In a pattern sewing machine the cloth lies on a thin carrier that slides over a polished steel work plate. Design that carrier; we build 300 machines a year.

Datum: the needle's place on it with both axes at zero, y to the rear, heights from the work plate. The needle reaches x = ±152 and y = -94 to 110. A fixed boss 10 mm across surrounds it, 1.5 mm high, and the carrier's top must be level with it. From above, a clamping frame lands with about 230 N; it covers x = ±255, y = -182 to 176, round a window of x = ±213, y = -146 to 129.

The carriage pulls from behind. Its top face is 20 mm high, begins at y = 272, is 172 mm wide and has M5 threads at x = ±70, y = 284. Behind the frame its holder comes down to 11.5 mm, so up to y = 225 stay below 10 mm. Acceleration reaches 68 m/s². Cloth must not snag or stain.

The carrier must be thin, flat and smooth, and still reach up to the carriage. Stainless sheet does it in one piece: laser-cut, bent and polished, with no coating to wear off on the cloth.

The sheet is 1.2 mm thick and runs 0.3 mm above the work plate. That puts its top at 1.5 mm and leaves room for 0.25 mm PTFE tape as a glide.

The plate measures 510 x 330 mm. Its window, 380 x 252 mm, is smaller than the frame's on all four sides, so the cloth is gripped right round. At the tightest place, with the carrier at the front end of its travel, the boss still has 3 mm of room.

A tongue 164 mm wide stays flat under the frame and the clamp as far as y = 232. It then rises to the carriage within 30 mm and ends in a flat with two 5.5 mm holes. Its width keeps the plate from swinging sideways. The outer corners have 20 mm radii.

The part in CadQuery (millimetres):

```python
"""Feed plate."""

import math
import cadquery as cq

CLEAR = {3: 3.4, 4: 4.5, 5: 5.5, 6: 6.6, 8: 9}
BASE_Z = (8, 20)
FEED_T, FEED_Z, FRAME_HALF, FEED_Y, FEED_WINDOW, TONGUE_HALF, TONGUE_END = 1.2, 0.3, 255, (-180, 150), (190, -134, 118), 82, 296
TONGUE_SCREWS = [(-70, 284), (70, 284)]


def block(x0, x1, y0, y1, z0, z1, r):
    """A box whose edges along Z have the radius r."""
    return (
        cq.Workplane("XY", origin=((x0 + x1) / 2, (y0 + y1) / 2, z0))
        .rect(x1 - x0, y1 - y0)
        .extrude(z1 - z0)
        .edges("|Z")
        .fillet(r)
    )


def edge_at(y, z):
    """The bend edge through this y and z, centred on x = 0."""
    return cq.selectors.NearestToPointSelector((0, y, z))


half, y0, y1 = FEED_WINDOW

# The tongue: a sheet bent up from the plate and level again at its end
low, high = FEED_Z, BASE_Z[1]
bend = math.atan2(high - low, 262 - 232)
shift = FEED_T / 2 * math.tan(bend / 2)
tongue = (
    cq.Workplane("YZ")
    .polyline([
        (FEED_Y[1] - 10, low),
        (232 + shift, low),
        (262 + shift, high),
        (TONGUE_END, high),
        (TONGUE_END, high + FEED_T),
        (262 - shift, high + FEED_T),
        (232 - shift, low + FEED_T),
        (FEED_Y[1] - 10, low + FEED_T),
    ])
    .close()
    .extrude(TONGUE_HALF, both=True)
)
# Inside radius of one thickness, outside radius of two
tongue = tongue.edges(edge_at(232 - shift, low + FEED_T) + edge_at(262 + shift, high)).fillet(FEED_T)
tongue = tongue.edges(edge_at(232 + shift, low) + edge_at(262 - shift, high + FEED_T)).fillet(2 * FEED_T)

frame = block(-FRAME_HALF, FRAME_HALF, *FEED_Y, FEED_Z, FEED_Z + FEED_T, 20)
window = block(-half, half, y0, y1, FEED_Z, FEED_Z + FEED_T, 4)
screw_holes = (
    cq.Workplane("XY", origin=(0, 0, BASE_Z[1]))
    .pushPoints(TONGUE_SCREWS)
    .circle(CLEAR[5] / 2)
    .extrude(FEED_T)
)

result = frame.union(tongue).cut(window).cut(screw_holes)
```
